In a welding head the knurled roll that drives the wire is live, while the motor shaft that turns it is earthed, so the part between them must pass torque but no current. The shaft is 16 mm with a 5 × 5 × 18 mm key standing 2 mm proud; from its 20 mm shoulder, the wire's centre plane lies 17.1 mm out and an E-clip of 23 mm diameter sits at 23.4 mm. The roll is a ring 50 mm outside, 30 mm bore and 12 mm wide, centred on the wire and changed when worn; the drive gives 25 N m, and 45 N m if the wire jams. Sixty a year.

Glass-cloth epoxy laminate insulates and can be turned, keyed and tapped, so the hub is one piece, cut from 25 mm plate. The glass blunts steel tools, so it is machined with carbide, and its dust is drawn off. A flange 11.1 mm thick puts the roll's middle on the wire, and a 12 mm spigot centres the ring with 0.04 mm of play. The total of 23.1 mm leaves 0.3 mm of end play under the clip.

The flange is 49 mm across, so it stays below the roll's working face. Three M4 threads on a 39 mm circle hold the ring. They keep 9.5 mm from the shaft, and the nearest lies 60° from the keyway. On the front face, clip and roll are 3.5 mm apart, but the spigot's chamfer takes 1 mm of that laminate and the keyway up to 1.3 mm more.

The key is the weak point. Over its 13 mm of straight flank, 25 N m presses the laminate with 25,000/(9 × 2 × 13) = 107 MPa. A jam at 45 N m gives about 190 MPa. Phenolic laminate, the usual choice, crushes edgewise at about 170 MPa, so a jam would bruise its keyway. Glass-cloth epoxy bears about 240 MPa edgewise, a quarter more than the jam brings; the keyway still has to be tested at 45 N m.

The part in build123d (millimetres):

```python
"""Feed hub. Glass-cloth epoxy laminate, between the live roll and the motor's shaft; the key drives it, between the shaft's shoulder and an E-clip."""

import math
from build123d import *

CUT = Mode.SUBTRACT


def polar(radius, angle):
    return radius * math.cos(math.radians(angle)), radius * math.sin(math.radians(angle))


def circle_of(diameter, count, start=0):
    return [polar(diameter / 2, start + 360 * k / count) for k in range(count)]


SPACER_L = 11.1
FEED_ROLL_W = 12
FEED_ROLL_BORE = 30
FEED_ROLL_SCREWS = circle_of(39, 3, 60)
FEED_SHAFT_D = 16
FEED_HUB_D = 49
FEED_HUB_T = SPACER_L
FEED_KEY = (5, 5, 18)
FEED_KEYWAY = (3, 2.3)
FEED_HUB_OUTLINE = [(FEED_HUB_D / 2, 0), (FEED_HUB_D / 2, FEED_HUB_T), (FEED_ROLL_BORE / 2 - 0.02, FEED_HUB_T), (FEED_ROLL_BORE / 2 - 0.02, FEED_HUB_T + FEED_ROLL_W - 1),
                    (FEED_ROLL_BORE / 2 - 1.02, FEED_HUB_T + FEED_ROLL_W)]


def holes(d, *points):
    with Locations(*points or [(0, 0)]):
        Hole(d / 2)


def turned(*profile, mode=Mode.ADD):
    """Revolves a closed profile of (radius, z) about z."""
    with BuildSketch(Plane.XZ) as half:
        Polygon(*profile, align=None)
    revolve(half.sketch, Axis.Z, mode=mode)


def shaft(outline):
    """Revolves an outline of (radius, z) that is solid to the axis."""
    turned((0, outline[0][1]), *outline, (0, outline[-1][1]))


with BuildPart() as p:
    shaft(FEED_HUB_OUTLINE)
    holes(FEED_SHAFT_D + 0.03)
    with BuildSketch():
        SlotCenterPoint((FEED_SHAFT_D / 2, 0), (FEED_SHAFT_D / 2 + FEED_KEYWAY[1], 0), FEED_KEY[0])
    extrude(amount=FEED_HUB_T + FEED_ROLL_W, mode=CUT)
    holes(4, *FEED_ROLL_SCREWS)

result = p.part
```
